Each of a small robot's free wheel pairs turns on one axle that crosses the whole machine. Measured from its middle, it passes 3.25 mm holes in two 1.5 mm side frames with outer faces at ±32.5 mm, carries a wheel of 3.15 mm bore centred at ±45.75 mm, and ends in soft push-on caps that have a 2.92 mm bore, a 2.78 mm bead at ±49.2 mm and a floor at ±51 mm. A jammed track can load one wheel with 40 N, the robot is used indoors by children, and the yearly need is 8,000.

The worst section is at the frame. 40 N on a 13.25 mm overhang is 530 N mm, and a 3 mm round has a section modulus of 2.65 mm³, so the stress is 200 MPa. Drawn free-cutting steel yields at roughly twice that. The bar is used at its stock diameter, which also suits the wheel bores, and is zinc plated against damp hands.

The length is 102 mm, so each end meets its cap's floor. A groove 1 mm wide and 2.7 mm in diameter lies 1.8 mm from each end and takes the cap's bead. It sits outside the wheel's load, so the thinner section carries no bending. Both ends have 0.3 mm chamfers to lead them through frames, wheels and caps.

Sawing, facing, chamfering and grooving are all the machining it needs. It has no flat or thread, because the wheels turn on it.

The part in build123d (millimetres):

```python
"""Axle."""

from build123d import *

RIGHT, LEFT = -1, 1
SIDES = (RIGHT, LEFT)
LEAD_IN = 0.3
SHAFT_D, SHAFT_SPAN = 3, 102
GROOVE_D = 2.7
GROOVE_W = 1
GROOVE_AT = 1.8


def round_shaft(length):
    with BuildPart() as shaft:
        Cylinder(SHAFT_D / 2, length)
        chamfer(shaft.edges().filter_by(GeomType.CIRCLE), LEAD_IN)
    return shaft.part


shaft = round_shaft(SHAFT_SPAN)
with BuildPart() as axle:
    add(shaft)
    with BuildSketch(Plane.XZ):
        with Locations(*[(GROOVE_D / 2, s * (SHAFT_SPAN / 2 - GROOVE_AT)) for s in SIDES]):
            Rectangle(SHAFT_D, GROOVE_W, align=(Align.MIN, Align.CENTER))
    revolve(axis=Axis.Z, mode=Mode.SUBTRACT)

result = axle.part
```
